Lid of the gear room in a robot's tilting wrist housing. The last reducer is bolted on through it. Datum: reducer axis on the housing's face, in mm.

- Housing face: a round 166 across, and a lobe 112 wide reaching to x = 132.
- Reducer: flange 166, sealed by an O-ring. Its pilot, 132 across and 15 long, must also enter the housing's 132 bore. Ten M8 screws on a 150 circle, five round 90° and five round 270°, 22.5° apart.
- Pinion shaft at (92, 0): its end bearing, 15 × 28 × 7, starts at the housing's face and sits in the lid. Mesh position within 0.05; radial load 920 N.
- Two M6 threads at (98, ±44) and a 6 mm pin at (78, 47) in the housing.
- The reducer's 1,200 N m peak passes through the joint.
- Grease inside, splashes outside. 200 a year.

The lid sits in the reducer's load path, so it lies metal to metal on a film of sealant; a soft gasket would let the reducer tilt. It is cut by laser from 15 mm S235 plate to the housing's outline, milled flat and parallel on both faces to 12 mm, then bored and drilled. As rolled, the plate would be neither true enough to seat the reducer nor smooth enough for its O-ring.

Thickness is caught between two limits. The bearing pocket takes 7.1 mm, and a 22 mm relief 8 mm deep keeps the shaft's end and inner ring free, which leaves 4 mm of closed metal above. The reducer's 15 mm pilot must still reach 3 mm into the housing. Both fit at 12 mm.

The 132 mm bore and the 28 mm pocket are machined from the same side, because their distance sets the gear mesh. The reducer's pilot centres the lid on the housing, and the pin at (78, 47) fixes its angle.

Ten 9 mm holes pass the reducer's screws, which clamp the lid. The lobe has two M6 screws of its own, with heads sunk 6.5 mm.

The part in build123d (millimetres):

```python
"""Gear cover."""

import math
from dataclasses import dataclass
from types import SimpleNamespace as Sizes
from build123d import *

PLAY = 0.04
LEAD = 0.8  # chamfer at the mouth of a bore or the end of a spigot
GASKET_T = 0.5
PITCH = {3: 0.5, 4: 0.7, 5: 0.8, 6: 1, 8: 1.25, 10: 1.5, 12: 1.75, 16: 2, 20: 2.5, 24: 3}
CLEARANCE = {3: 3.4, 4: 4.5, 5: 5.5, 6: 6.6, 8: 9, 10: 11, 12: 13.5, 16: 17.5, 20: 22}
COUNTERBORE = {5: 10, 6: 11, 8: 14, 10: 18, 12: 20, 16: 26}
WAYS = {"+X": ((0, 1, 0), (1, 0, 0)), "-X": ((0, -1, 0), (-1, 0, 0)), "+Y": ((-1, 0, 0), (0, 1, 0)),
        "-Y": ((1, 0, 0), (0, -1, 0)), "+Z": ((1, 0, 0), (0, 0, 1)), "-Z": ((1, 0, 0), (0, 0, -1))}


def on(way, x=0, y=0, z=0):
    """The plane through a point that looks the given way."""
    return Plane((x, y, z), x_dir=WAYS[way][0], z_dir=WAYS[way][1])


def polar(radius, angle):
    return radius * math.cos(math.radians(angle)), radius * math.sin(math.radians(angle))


def ring(circle, angles):
    return tuple(polar(circle / 2, angle) for angle in angles)


def evenly(count, start=0):
    return [start + 360 * k / count for k in range(count)]


def in_groups(middles, count, step):
    return [middle + step * (k - (count - 1) / 2) for middle in middles for k in range(count)]


def four(u, v):
    return (u, v), (-u, v), (-u, -v), (u, -v)


def oblong(u0, u1, v0, v1, radius=0):
    return [(u0, v0, radius), (u1, v0, radius), (u1, v1, radius), (u0, v1, radius)]


def corners(points):
    """Each corner (u, v) or (u, v, radius) of a closed outline as the start, middle and end of its rounding."""
    found = []
    for before, here, after in zip(points[-1:] + points[:-1], points, points[1:] + points[:1]):
        tip, radius = Vector(here[:2]), here[2] if len(here) > 2 else 0
        a, b = (Vector(before[:2]) - tip).normalized(), (Vector(after[:2]) - tip).normalized()
        half = math.radians(a.get_angle(b)) / 2
        reach = radius / math.tan(half)
        middle = tip + (a + b).normalized() * radius * (1 / math.sin(half) - 1) if radius else tip
        found.append((tip + a * reach, middle, tip + b * reach))
    return found


def outline(points, at=Plane.XY):
    """A sketch of straight lines and rounded corners."""
    turns, edges = corners(list(points)), []
    for (start, middle, end), following in zip(turns, turns[1:] + turns[:1]):
        if (end - start).length > 1e-6:
            edges.append(Edge.make_three_point_arc(start, middle, end))
        if (following[0] - end).length > 1e-6:
            edges.append(Edge.make_line(end, following[0]))
    return at * Face(Wire(edges))


def circle(d, at=Plane.XY):
    return at * Face(Wire.make_circle(d / 2))


def half_section(points, at=Plane.XY):
    """The (radius, height) outline of a round body that stands on a plane."""
    return at.location * outline(points, Plane.XZ)


def axis_of(plane):
    return Axis(plane.origin, plane.z_dir)


def spun(points, at=Plane.XY):
    return Solid.revolve(half_section(points, at), 360, axis_of(at))


@dataclass(frozen=True)
class Holes:
    """Drilled holes. kind: through, blind, tapped, tapped through, reamed or reamed to the end. sink: a counterbore's diameter and depth. rise: metal over the plane. fine: a fine pitch. spare: pitches drilled past a blind thread."""
    at: Plane
    spots: tuple
    d: float
    depth: float
    kind: str = "through"
    sink: tuple = ()
    rise: float = 0
    fine: float = 0
    spare: float = 3

    @property
    def pitch(self):
        return self.fine or PITCH[self.d]

    @property
    def drill(self):
        if "reamed" in self.kind:
            return round(self.d - (0.2 if self.d <= 13 else 0.5), 1)
        return round(self.d - self.pitch + 0.01, 1) if "tapped" in self.kind else self.d

    @property
    def reach(self):
        """How deep the tap or reamer goes."""
        return self.depth + (2 * self.pitch if self.kind == "tapped through" else 0)

    @property
    def drilled(self):
        """How deep the drill's full diameter goes."""
        return self.reach + (self.spare * self.pitch if self.kind == "tapped" else 2 if self.kind == "reamed" else 0)

    def solids(self):
        steps = [self.sink] if self.sink else []
        steps += [(self.d, self.reach)] + [(self.drill, self.drilled)] * (self.drilled > self.reach)
        points, level = [(0, self.rise)], self.rise
        for d, depth in steps:
            points, level = points + [(d / 2, level), (d / 2, -depth)], -depth
        cutter = spun(points + [(0, level - 0.18 * self.drill)])
        return [self.at.location * Pos(spot) * cutter for spot in self.spots]


@dataclass(frozen=True)
class Bore:
    """A bore with a lead-in, opened from a rough hole of diameter cored."""
    at: Plane
    d: float
    depth: float
    cored: float = 0
    lead: float = LEAD
    rise: float = 0

    def solids(self):
        r = self.d / 2
        mouth = [(r + self.lead, 0), (r, -self.lead)] if self.lead else [(r, self.rise)]
        return [spun([(0, self.rise), *mouth, (r, -self.depth), (0, -self.depth)], self.at)]


def machine(*features):
    """Cuts the features out of the part that is being built: faces and bores one by one, then all the holes."""
    for feature in features:
        if not isinstance(feature, Holes):
            add(feature.solids(), mode=Mode.SUBTRACT)
    if holes := [solid for feature in features if isinstance(feature, Holes) for solid in feature.solids()]:
        add(holes, mode=Mode.SUBTRACT)


@dataclass(frozen=True)
class Bolts:
    """A pattern of cap screws, class 12.9 at the reducers and 10.9 elsewhere. Each method takes the joint face, as a plane that looks toward the heads."""
    spots: tuple
    size: int
    length: int
    grip: float

    def through(self, joint, thick=0, rise=0):
        """Holes in the clamped piece, counterbored if it is thicker than the grip."""
        sink = (COUNTERBORE[self.size], thick - self.grip) if thick else ()
        return Holes(joint.offset(thick or self.grip), self.spots, CLEARANCE[self.size], (thick or self.grip) + 1, sink=sink, rise=rise)

    def tapped(self, joint, wall=0):
        """Threads in the piece below: blind, or through a wall."""
        return Holes(joint, self.spots, self.size, wall or self.length - self.grip + 1.5 * PITCH[self.size], "tapped through" if wall else "tapped")

    def places(self, joint, frame=Location()):
        return [frame * joint.location * Pos(*spot, self.grip) for spot in self.spots]


TWIST = Sizes(case=((166, 48), (132 - PLAY, 63)), case_from=4, seat=48, pilot=132, output=((116, 20), (124, 40), (116, 50)),
              recess=(60, 5), input=((28, 25), (40, 40), (28, 51), (20 - 0.01, 69)), input_from=15, ratio=31,
              case_bolts=Bolts(ring(150, in_groups((90, 270), 5, 22.5)), 8, 50, 38), output_bolts=Bolts(ring(84, in_groups(evenly(3, 90), 3, 22)), 8, 25, 10),
              case_seal=(134, 2), output_seal=(102, 2))
INPUT_SCREW = 6
PLATE_BOLTS = Bolts((*four(119, 92), (0, 92), (0, -92)), 6, 16, 4.5)
SLEEVE_D = 90
SLEEVE_FLANGE = 128
SLEEVE_BOLTS = Bolts(ring(112, evenly(4, 45)), 6, 16, 7)
BOTTOM_D = 490
BOTTOM_T = 3
BOTTOM_CLAMP_AT = (0, -190)
BOTTOM_BOLTS = Bolts(ring(474, evenly(16, 11.25)), 5, 16, BOTTOM_T + GASKET_T)
PAWL = Sizes(width=30, length=130, eye=48, boss=56, lug=(55, 115, 40, 282), buffer_at=93)
PAWL_SCREW = Sizes(shoulder=20, length=20.2, head=(30, 14), thread=16, stud=22)  # ISO 7379
HARNESS_SPACER = (12, 6.4, 38)
HARNESS_BOLTS = Bolts(((-63, 75), (-63, -75)), 6, 50, HARNESS_SPACER[2] + 4)
CLAMP_SCREW = 8
COVER_D = 86
COVER_T = 3
COVER_BOLTS = Bolts(ring(72, evenly(4, 45)), 5, 12, COVER_T)
STRAP_T = 5
STRAP_CLAMP = (26, -180)
STRAP_BOLTS = Bolts(((38, 0), (-2, 0)), 6, 16, STRAP_T)
CARTRIDGE_D = 72
CARTRIDGE_SHIM = 1  # ground to suit: it sets the bend pinion's mounting distance
CARTRIDGE_BOLTS = Bolts(ring(86, evenly(4, 45)), 5, 12, 3.5 + CARTRIDGE_SHIM)
CROSS_HALF = 56
CROSS_RIGHT = 132
SIDE_SHAFT_X = 92
SIDE_HUB_D = 150
DRUM_D = 166
LOBE_R = 40
GEAR_COVER_T = 12  # it carries the twist reducer, so it lies metal to metal on a film of flange sealant
SIDE_BOLTS = Bolts(ring(134, evenly(6)), 5, 16, 4.5)
LOBE_BOLTS = Bolts(((98, 44), (98, -44)), 6, 20, 5.5)
LOBE_DOWEL = ((78, 47),)
LOBE_BEARING = (15, 28, 7)
MITRE_SCREW = (5, 16)
SIDE_COVER_T, PLATE_T, DOG_T, WASHER_T = 4, 4, 20, 3
PLATE_OUTLINE = oblong(-129, 129, -102, 102, 10)
CONNECTORS, CONNECTOR_HOLE = ((-76, 0), (-22, 0)), (35, 112)  # Han 24B bulkhead housings
BUTTONS, BUTTON_HOLE, EARTH_AT = tuple((u, v) for v in (36, 0, -36) for u in (46, 74)), 12.3, (9, -68)
KEY_AT = (60, -64)
KEY_THREAD = (16, 1)
BOARD_AT = (60, 0)
BOARD_SPOTS = four(37, 65)
DOG_OUTLINE = [(-41, 14, 2), (-41, -14, 2), (-24, -14, 4), (-24, -51, 2), (24, -51, 2), (24, -14, 4), (41, -14, 2), (41, 14, 2)]
PAWL_OUTLINE = [(-PAWL.eye / 2, PAWL.eye / 2, PAWL.eye / 2 - 1), (-PAWL.eye / 2, -20, 20), (-PAWL.width / 2, -50, 20), (-PAWL.width / 2, -PAWL.length, PAWL.width / 2 - 0.5)]
PAWL_OUTLINE += [(-u, v, r) for u, v, r in PAWL_OUTLINE[::-1]]
PAWL_HOLE = Bore(Plane.XY.offset(DOG_T), PAWL_SCREW.shoulder + 0.1, DOG_T + 1, PAWL_SCREW.shoulder - 4)
GROMMET_HOLE = 70
COVER_TOP = Plane.XY.offset(GEAR_COVER_T)
GEAR_COVER_OUTLINE = [(-DRUM_D / 2, -DRUM_D / 2, DRUM_D / 2 - 0.5), (34.4, -DRUM_D / 2, DRUM_D / 2), (61.4, -CROSS_HALF, 4), (CROSS_RIGHT, -CROSS_HALF, LOBE_R),
                      (CROSS_RIGHT, CROSS_HALF, LOBE_R), (61.4, CROSS_HALF, 4), (34.4, DRUM_D / 2, DRUM_D / 2), (-DRUM_D / 2, DRUM_D / 2, DRUM_D / 2 - 0.5)]
GEAR_COVER_UNDER = [Bore(on("-Z"), TWIST.pilot, GEAR_COVER_T + 0.5, TWIST.pilot - 4), Bore(on("-Z", SIDE_SHAFT_X), LOBE_BEARING[1], LOBE_BEARING[2] + 0.1, lead=0.5), Bore(on("-Z", SIDE_SHAFT_X), 22, LOBE_BEARING[2] + 1, lead=0)]
GEAR_COVER_HOLES = [Holes(COVER_TOP, TWIST.case_bolts.spots, CLEARANCE[8], GEAR_COVER_T + 1), LOBE_BOLTS.through(Plane.XY, GEAR_COVER_T), Holes(COVER_TOP, LOBE_DOWEL, 6, GEAR_COVER_T + 1, "reamed")]


def bolt_holes(bolts):
    return [(CLEARANCE[bolts.size], spot) for spot in bolts.spots]


BLANKS = {
    "connector plate": (PLATE_T, PLATE_OUTLINE, [*bolt_holes(PLATE_BOLTS), *((BUTTON_HOLE, spot) for spot in BUTTONS), (CLEARANCE[6], EARTH_AT), (KEY_THREAD[0] + 0.3, KEY_AT),
                                                 *((CLEARANCE[4], (BOARD_AT[0] + u, BOARD_AT[1] + v)) for u, v in BOARD_SPOTS),
                                                 *(oblong(u - CONNECTOR_HOLE[0] / 2, u + CONNECTOR_HOLE[0] / 2, v - CONNECTOR_HOLE[1] / 2, v + CONNECTOR_HOLE[1] / 2, 3) for u, v in CONNECTORS)]),
    "plate gasket": (GASKET_T, PLATE_OUTLINE, [*bolt_holes(PLATE_BOLTS), oblong(-108, 108, -81, 81, 12)]),
    "sleeve gasket": (GASKET_T, SLEEVE_FLANGE, [*bolt_holes(SLEEVE_BOLTS), (SLEEVE_D + 0.5, (0, 0))]),
    "access cover": (COVER_T, COVER_D, bolt_holes(COVER_BOLTS)),
    "clamp cover": (COVER_T, COVER_D, [*bolt_holes(COVER_BOLTS), (CLEARANCE[CLAMP_SCREW], (0, 0))]),
    "side cover": (SIDE_COVER_T, SIDE_HUB_D - 2, bolt_holes(SIDE_BOLTS)),
    "side gasket": (GASKET_T, SIDE_HUB_D - 2, [*bolt_holes(SIDE_BOLTS), (122, (0, 0))]),
    "gear cover": (GEAR_COVER_T, GEAR_COVER_OUTLINE, [(TWIST.pilot - 4, (0, 0))]),
    "harness plate": (PLATE_T, [(55, -40, 40), (55, 40, 40), (-76, 100, 12), (-76, -100, 12)], [*bolt_holes(HARNESS_BOLTS), (GROMMET_HOLE, (0, 0))]),
    "harness strap": (STRAP_T, [(48, 14, 5), (-12, 14, 5), (-12, -14, 20), (10, -194, 8), (42, -194, 8), (48, -14, 20)], [*bolt_holes(STRAP_BOLTS), (CLEARANCE[CLAMP_SCREW], STRAP_CLAMP)]),
    "waist dog": (DOG_T, DOG_OUTLINE, []),
    "waist pawl": (DOG_T, PAWL_OUTLINE, [(PAWL_HOLE.cored, (0, 0))]),
    "bottom cover": (BOTTOM_T, BOTTOM_D, [*bolt_holes(BOTTOM_BOLTS), (CLEARANCE[CLAMP_SCREW], BOTTOM_CLAMP_AT)]),
    "bottom gasket": (GASKET_T, BOTTOM_D, [*bolt_holes(BOTTOM_BOLTS), (458, (0, 0))]),
    "cartridge shim": (CARTRIDGE_SHIM, 98, [*bolt_holes(CARTRIDGE_BOLTS), (CARTRIDGE_D + 0.5, (0, 0))]),
    "input washer": (WASHER_T, 28, [(CLEARANCE[INPUT_SCREW], (0, 0))]),
    "mitre washer": (WASHER_T, 22, [(CLEARANCE[MITRE_SCREW[0]], (0, 0))]),
}


def plate_piece(name, *features):
    thickness, edge, openings = BLANKS[name]
    with BuildPart() as plate:
        extrude(outline(edge) if isinstance(edge, list) else circle(edge), thickness, dir=(0, 0, 1))
        for opening in openings:
            extrude(outline(opening) if isinstance(opening, list) else circle(opening[0], on("+Z", *opening[1])), thickness, dir=(0, 0, 1), mode=Mode.SUBTRACT)
        machine(*features)
    return plate.part


result = plate_piece('gear cover', *GEAR_COVER_UNDER, *GEAR_COVER_HOLES)
```
